- Origin on the middle joint's pivot; X along the fingertip, Z to its back.
- The part is everything beyond the middle joint of a prosthetic finger, with the last joint fixed in a natural bend.
- Pivot: a 2 mm steel pin held in a fork with an 8.5 mm gap. The fork's cheeks reach 6.9 mm from the pivot.
- Swing: 18° to 116° from straight.
- Tendon: a loop with legs 0.7 mm thick, which goes over a 2 mm cross pin about 6 mm from the pivot; the legs lie side by side where they enter the fork. It pulls back toward the fork with up to 430 N when 5 kg hangs on the pad.
- Return spring: 4.2 mm across, from a 1 mm pin in the fork, 5.5 mm from the pivot and 28° above the fork's axis. It wants 18.3 mm between pin centres at 18° of swing.
- An elastic cover 1.1 mm thick goes over it. Room under the cover: 15 mm wide, 42 mm long.
- 400 a year.

A tongue 8 mm wide runs in the fork with 0.25 mm each side. The full finger section starts only 7.5 mm from the pivot, just outside the cheeks, and its palm side is cut away so that the joint can close.

The tendon's pin sits at x 5.8, z −0.9. A 1.6 mm slot takes the loop and leaves 6.4 mm of nylon under the pin: 430/(2 × 6.4) = 34 MPa. That is high for PA12 but occurs only at the greatest load, and must be tested. The slot stops round a hub of 2.7 mm radius, so the tendon never rubs on the pivot.

The spring has its own slot, 4.7 mm wide and open to the back, and hooks on a pin at x 22. Over the pivot its floor lies at z 0.2, so it opens the top of the pivot's hole and leaves only 1.65 mm of the tongue on each side where the loaded pin presses. Tendon and pad put about 400 N there: on bare nylon that is 400/(2 × 3.3) = 61 MPa, while sintered PA12 bears about 48. So each side of the tongue has a pressed-in bronze bush, 4 mm outside, 2.1 mm in the bore and 1.65 mm long, which brings the nylon down to 400/(4 × 3.3) = 30 MPa. The seats end level with the slot's walls, and the fork's cheeks keep the bushes in.

When the bent finger carries, the pin presses toward the tongue's top. At z 3 that would leave 1 mm of nylon over the bushes, so the tongue rises to z 3.9 there and leaves 1.9 mm. This hump reaches 4.3 mm from the pivot, and the near side of the fork's spring pin passes at 5 mm. Ahead of the hump the top stays near z 3, which clears that pin through the whole swing.

Beyond 21 mm the tip bends by 22° and ends in a dome. Crossing slots and a bent, tapered body suit sintering. The pin holes and the bushes' seats are printed slightly small and reamed, the seats with a flat-ended reamer.

The part in build123d (millimetres):

```python
"""Long fingertip. Middle and last phalanx in one; the spring lies in its wide slot, the tendon in the narrow one below, clear of the hub."""

import math
from build123d import *

ADD = Mode.ADD
CUT = Mode.SUBTRACT
PIP_PIN = (2, 14)
PIP_BUSH = 4  # outside of the bronze bush in each side of the tongue; 2.1 in the bore, 1.65 long
TONGUE_W = 8
TIP_SLOT = 4.7
TENDON_SLOT = 1.6
HUB_R = 2.7
TENDON_AT = (5.8, -0.9)
TENDON_PIN = (2, TONGUE_W)
SPRING_B = {6: (22, 2.4), 5: (17, 2.2), 3: (17, 2.2)}  # the spring's pin in the tip, by size
PIP_PLAY, CROSS_PIN, NYLON_PRESS, REAM_STOCK = 0.1, 1, 0.02, 0.01  # sintered pin holes are drawn small by the reamer's stock
COVER_WALL = 1.1
DIP_BEND = 22
KNEE_BLEND = 9
PHALANX = {6: (21, 38), 5: (16, 31), 3: (14, 27)}  # middle joint to the fixed bend, and to the tip
FINGER_ROWS = [  # along the finger from the middle joint; half width; back; pad
    (-36, 7.3, 7.8, 10), (-25, 7.5, 8, 9.3), (-15, 8.1, 8.6, 8.6), (-11, 8.4, 8.9, 8.6), (-3, 9, 9.3, 8.6), (2, 8.8, 9.1, 7.4),
    (7, 7.8, 7.6, 7.6), (12, 6.7, 6.7, 6.7)]
COVER_GRIP = 0.15
TIP_ROWS = [(0, 6.7, 6.9, 6.2), (6, 6.1, 5.5, 6.2), (17, 5.6, 4.6, 5.6)]  # on from the fixed bend


def both(half):
    return (-half, half)


def polar(r, degrees):
    return (r * math.cos(math.radians(degrees)), r * math.sin(math.radians(degrees)))


def at(place, *point):
    return (place * Pos(*point)).position


def rod(d, start, end, mode=ADD, place=Location()):
    a, b = at(place, *start), at(place, *end)
    add(Solid.make_cylinder(d / 2, (b - a).length, Plane(a, z_dir=b - a)), mode=mode)


def outline(corners):
    """A face through corners (u, v) or (u, v, radius)."""
    with BuildSketch() as sketch:
        Polygon(*[c[:2] for c in corners], align=None)
        for u, v, r in (c for c in corners if len(c) > 2 and c[2]):
            fillet(sketch.vertices().sort_by_distance((u, v, 0))[0], r)
    return sketch.face()


def prism(face, axis, span, mode=ADD, place=Location()):
    """Extrudes a sketch over a span of an axis; the sketch lies in (y, z), (x, z) or (x, y)."""
    plane, unit = {"X": (Plane.YZ, Vector(1, 0, 0)), "Y": (Plane.XZ, Vector(0, 1, 0)), "Z": (Plane.XY, Vector(0, 0, 1))}[axis]
    add(Solid.extrude(face.moved(Pos(unit * span[0]) * plane.location), unit * (span[1] - span[0])).moved(place), mode=mode)


def fair(rows, x):
    """The row at x, on smooth curves that pass through the given rows without overshoot."""
    x = min(max(x, rows[0][0]), rows[-1][0])
    k = max(i for i in range(len(rows) - 1) if rows[i][0] <= x)

    def slope(i, c):
        p, q = ((rows[j + 1][c] - rows[j][c]) / (rows[j + 1][0] - rows[j][0]) for j in (max(i - 1, 0), min(i, len(rows) - 2)))
        return 2 * p * q / (p + q) if p * q > 0 else 0

    h = rows[k + 1][0] - rows[k][0]
    t = (x - rows[k][0]) / h
    return [(1 - t) ** 2 * ((1 + 2 * t) * rows[k][c] + t * h * slope(k, c)) + t * t * ((3 - 2 * t) * rows[k + 1][c] + (t - 1) * h * slope(k + 1, c))
            for c in range(1, len(rows[0]))]


def steps(a, b, count):
    return [a + (b - a) * k / count for k in range(count + 1)]


def hoop(points):
    return Wire([Edge.make_spline(points, periodic=True, parameters=list(range(len(points) + 1)))])


def bone(knees, s):
    """x, z and tilt at s along a digit that bends at knees (place, angle)."""
    x = z = tilt = passed = 0
    for knee, angle in [k for k in knees if k[0] < s] + [(s, 0)]:
        dx, dz = polar(knee - passed, -tilt)
        x, z, tilt, passed = x + dx, z + dz, tilt + angle, knee
    return x, z, tilt


def digit_skin(rows, knees, start, end, wall=0.0, dome=6):
    """A digit's outside, or the room within a wall, from start to its round end."""
    sections = []
    stations = [(s, 1) for s in steps(start, end - dome, round((end - dome - start) / math.radians(21 * (dome - wall))))]
    stations += [(end - dome + polar(dome - wall, a)[1], polar(1, a)[0]) for a in range(21, 90, 21)]
    for s, size in stations:
        near = [(bone(knees, s + d), KNEE_BLEND - abs(d)) for d in steps(-KNEE_BLEND, KNEE_BLEND, 48)]
        total = sum(weight for _, weight in near)
        x, z, tilt = (sum(place[k] * weight for place, weight in near) / total for k in range(3))
        frame = Pos(x, 0, z) * Rot(0, tilt, 0)
        half, back, pad = (v - wall for v in fair(rows, s))
        round_about = [polar(size, 22.5 * k) for k in range(16)]
        sections.append(hoop([at(frame, 0, half * u, (back - pad) / 2 + (back + pad) / 2 * v) for u, v in round_about]))
    return Solid.make_loft(sections)


def finger_rows(size):
    return FINGER_ROWS + [(PHALANX[size][0] + s, *sizes) for s, *sizes in TIP_ROWS]


size = 6

end, bight = SPRING_B[size][0] + 2, TENDON_AT[0] + 2.2
with BuildSketch() as groove:
    add(outline([(-6, -9), (bight + 7, -9), (bight, -1), (bight, 2), (-6, 2)]))
    Circle(HUB_R, mode=CUT)
with BuildPart() as tip:
    add(digit_skin(finger_rows(size), [(PHALANX[size][0], DIP_BEND)], 7.5, PHALANX[size][1], COVER_WALL - COVER_GRIP / 2))
    prism(outline([(7, -2), (10.2, -3.2), (14, -8), (7, -8)]), "Y", both(9), CUT)
    prism(outline([(-3.5, -4.6, 3.5), (4, -4.6, 4), (7, -3.5), (11, -2.6), (11, 2.8), (3, 2.9), (1.8, 3.9), (-3.5, 3.9, 3.4)]), "Y", both(TONGUE_W / 2))  # higher over the bushes
    prism(outline([(-4, 0.2), (1.6, 0.2), (2.4, 0.6), (bight - 1, 0.6), (bight + 1, -0.2), (end, -0.2), (end, 9), (-4, 9)]), "Y", both(TIP_SLOT / 2), CUT)
    prism(groove.face(), "Y", both(TENDON_SLOT / 2), CUT)
    rod(PIP_PIN[0] + PIP_PLAY - REAM_STOCK, (0, -9, 0), (0, 9, 0), CUT)
    for side in both(1):  # the bushes' seats end level with the spring's slot
        rod(PIP_BUSH - NYLON_PRESS - REAM_STOCK, (0, side * TIP_SLOT / 2, 0), (0, side * 9, 0), CUT)
    for (x, z), d in ((SPRING_B[size], CROSS_PIN), (TENDON_AT, TENDON_PIN[0])):
        rod(d - NYLON_PRESS - REAM_STOCK, (x, -9, z), (x, 9, z), CUT)

result = tip.part
```
